In a toy's shoulder, a spring squeezes a rubber washer so that the arm holds its pose but slips when a child pulls it. We need the plate between spring and washer, 200,000 a year.

The washer is 22 mm outside, 7 mm inside and 1 mm thick. The shaft through it is of acetal, nominally 6 mm, moulded with a slight taper up to 6.16 mm, and has a flat 2.3 mm from its axis. The plate must turn with that shaft and still slide along it as the rubber wears. On the other side bears a coil spring, 8.6 mm outside, of 1 mm wire, with about 27 N. The clutch should slip at 0.15 N m.

The spring presses on a ring less than 9 mm across, but the rubber needs its load out to 22 mm. A stiff disc spreads it, so I make the plate as wide as the washer and 2.6 mm thick.

The hole is 6.25 mm with a flat 2.42 mm from the axis. That leaves about 0.1 mm at the flat and at the thickest part of the shaft, enough to slide. The flat's edge lies 2 mm from its middle, and its push also shifts the plate across the shaft, which is 6.09 mm thick there, by (6.25 - 6.09) / 2 = 0.08 mm. With the gap of 0.12 mm, that lets the plate turn by 0.2 / 2 = 0.1 rad, or about 6° each way. A raised arm may thus sink by 12° or a little more when it is let go, before the rubber holds it. That is too much for a pose, so the hole must shrink to 6.2 mm, with its flat 2.35 mm from the axis: (0.055 + 0.05) / 2 = 0.05 rad, or about 3° each way. The mould's core is ground down to this once the first plates have been tried on their shafts, so that they still slide. At slip the edge takes up to 150 / 2 = 75 N; the plate's full thickness shares it.

The plate is acetal, like the shaft. That pair wears and may squeak in steady running, but here the plate only rocks in its play and creeps along the shaft as the rubber wears, so it does without grease, which must stay off the rubber. It is injection moulded with a degree of draft on the rim. A stamped steel plate would be thinner, but its edge would cut into a plastic flat.

CAD program (CadQuery, mm):

```python
"""Clutch plate."""

import math
import cadquery as cq

DRAFT = 1.0
STUB_D = 6

# 22 across at the level tip, wider by its draft toward root
root_r = 22 / 2 + 2.6 * math.tan(math.radians(DRAFT))
plate = cq.Workplane("XY").circle(root_r).extrude(2.6, taper=DRAFT)

stub_r = (STUB_D + 0.25) / 2
flat_y = 2.42
flat_x = math.sqrt(stub_r**2 - flat_y**2)
plate = (
    plate.moveTo(-flat_x, flat_y)
    .threePointArc((0, -stub_r), (flat_x, flat_y))
    .close()
    .cutThruAll()
)

result = plate
```
